This upright shaft passes a mixer's drive from one gear to the next, at 117 rpm and up to 90 N m, in grease. Heights are in mm from its lower end. Two 6004 bearings (bore 20) sit at 0 to 12 and 125 to 137, with a 3 mm ring above the lower one. A 25-tooth gear with a 28 bore and a keyway for an 8 mm key fills 15 to 37, and a loose sleeve 37 to 71. A 34-tooth gear brings the torque in. It has a plain 35 bore at 81 to 101, and below it, from 71, a hub of 32 bore toothed inside to fit 17 shortened teeth of module 2. At 103 to 119 the shaft itself must drive a 43-tooth gear of module 2, 60 mm away. Volume: 1,500 a year.

A centre distance of 60 mm and 43 teeth of module 2 leave 17 teeth for the shaft's own pinion. I cut them into the shaft and let them run on down it, from 119 to 38 mm. Below the pinion they are turned down to 35 mm, where their ground tips centre the 34-tooth gear, and to 34 mm, where they drive its hub.

So no keyseat weakens the middle, and a 29 mm core runs through it. Torsion there is 16 × 90,000 / (π × 29³) = 19 MPa. The spline's flanks carry about 90,000 / (17 × 1 × 10 × 16.5) = 32 MPa.

The lower gear's seat of 28 mm and the 26 mm shoulder under the upper bearing lie below the teeth's root, so the hob runs out freely. The steel is 16MnCr5, case-hardened for the pinion, with the seats ground afterwards.

The part in CadQuery (millimetres):

```python
"""Layshaft. Its lower end is at z = 16, so z is 16 more than the height from that end."""

from math import acos, cos, degrees, pi, radians, sin, tan
import cadquery as cq


def polar(r, angle):
    return (r * cos(radians(angle)), r * sin(radians(angle)))


def steps(z, *rows, edge=0.5):
    """Outline (r, z) of a stepped round, from z upward; a row is (diameter, where it ends). Corners are chamfered, but not beside a groove or a slight step."""
    d = [0, 0, *(row[0] for row in rows), 0, 0]
    points = []
    for k, (size, end) in enumerate(rows, 2):
        r = size / 2
        points += [(r - edge, z), (r, z + edge)] if d[k - 1] <= size - 2 * edge and d[k - 2] <= d[k - 1] else [(r, z)]
        points += [(r, end - edge), (r - edge, end)] if d[k + 1] < size and d[k + 2] <= d[k + 1] else [(r, end)]
        z = end
    return list(dict.fromkeys(points))


MODULE, BACKLASH = 2, 0.15
PINION_TEETH = 17
SEAT_20 = 20.01
ABUTMENT = 26  # the shoulder under the upper bearing
LOW_SEAT = 28
TOP_SEAT = 153
LAY_W = 20
GEAR_HUB = 2
SPACER_L = 44
LOWER_Z = LOW_SEAT + 3
WHEEL_Z = LOWER_Z + SPACER_L + GEAR_HUB
UPPER_Z, FIRST_Z, FIRST_W = WHEEL_Z + LAY_W, 119, 16
LOWER_BORE = 28
UPPER_BORE = 35
SPLINE_D = 34
LAY_PINION = (LOWER_Z + LAY_W + GEAR_HUB + 1, FIRST_Z + FIRST_W)
LAYSHAFT = steps(
    LOW_SEAT - 12,
    (SEAT_20, LOWER_Z),
    (LOWER_BORE, LAY_PINION[0]),
    (SPLINE_D, UPPER_Z + 0.5),
    (UPPER_BORE, UPPER_Z + LAY_W),
    (MODULE * (PINION_TEETH + 2), LAY_PINION[1]),
    (ABUTMENT, TOP_SEAT - 12),
    (SEAT_20, TOP_SEAT),
)
KEY_FIT = 0.02  # P9
LAY_SEATS = [(LOWER_Z + LAY_W / 2, 18, 8, 10)]


def turned(outside):
    """A round piece from its outline."""
    closed = [(0, outside[-1][1]), (0, outside[0][1])]
    return cq.Workplane("XZ").polyline(outside + closed).close().revolve(360, (0, 0, 0), (0, 1, 0))


def tooth_outline(plane, teeth, thin=BACKLASH, tip=1.1, root=1.25):
    """Involute teeth of 20 degrees, one of them on +x; tip and root in modules from the pitch circle."""
    pitch_r, pressure = teeth * MODULE / 2, radians(20)
    base_r, tip_r, root_r = pitch_r * cos(pressure), pitch_r + tip * MODULE, pitch_r - root * MODULE
    involute = lambda a: tan(a) - a
    half = lambda r: degrees(pi / 2 / teeth - thin / 2 / pitch_r + involute(pressure) - involute(acos(min(base_r / r, 1))))
    start = max(root_r, base_r)
    radii = [root_r] * (start > root_r) + [start + (tip_r - start) * f for f in (0, 0.1, 0.3, 0.6, 1)]
    outline = plane.moveTo(*polar(root_r, -half(root_r)))
    for a in (360 * k / teeth for k in range(teeth)):
        outline = (
            outline
            .spline([polar(r, a - half(r)) for r in radii[1:]], includeCurrent=True)
            .threePointArc(polar(tip_r, a), polar(tip_r, a + half(tip_r)))
            .spline([polar(r, a + half(r)) for r in radii[-2::-1]], includeCurrent=True)
            .threePointArc(polar(root_r, a + 180 / teeth), polar(root_r, a + 360 / teeth - half(root_r)))
        )
    return outline.close()


def tooth_gaps(teeth, z0, z1):
    """What the hob takes from a blank between two heights."""
    plane = cq.Workplane("XY", origin=(0, 0, z0))
    core = tooth_outline(plane, teeth).extrude(z1 - z0)
    blank = cq.Workplane("XY", origin=(0, 0, z0)).circle(MODULE * (teeth / 2 + 2)).extrude(z1 - z0)
    return blank.cut(core)


shaft = turned(LAYSHAFT).cut(tooth_gaps(PINION_TEETH, *LAY_PINION))
for middle, length, width, floor in LAY_SEATS:
    keyway = cq.Workplane("YZ", origin=(floor, 0, middle)).slot2D(length, width - KEY_FIT, 90).extrude(12)
    shaft = shaft.cut(keyway)

result = shaft
```
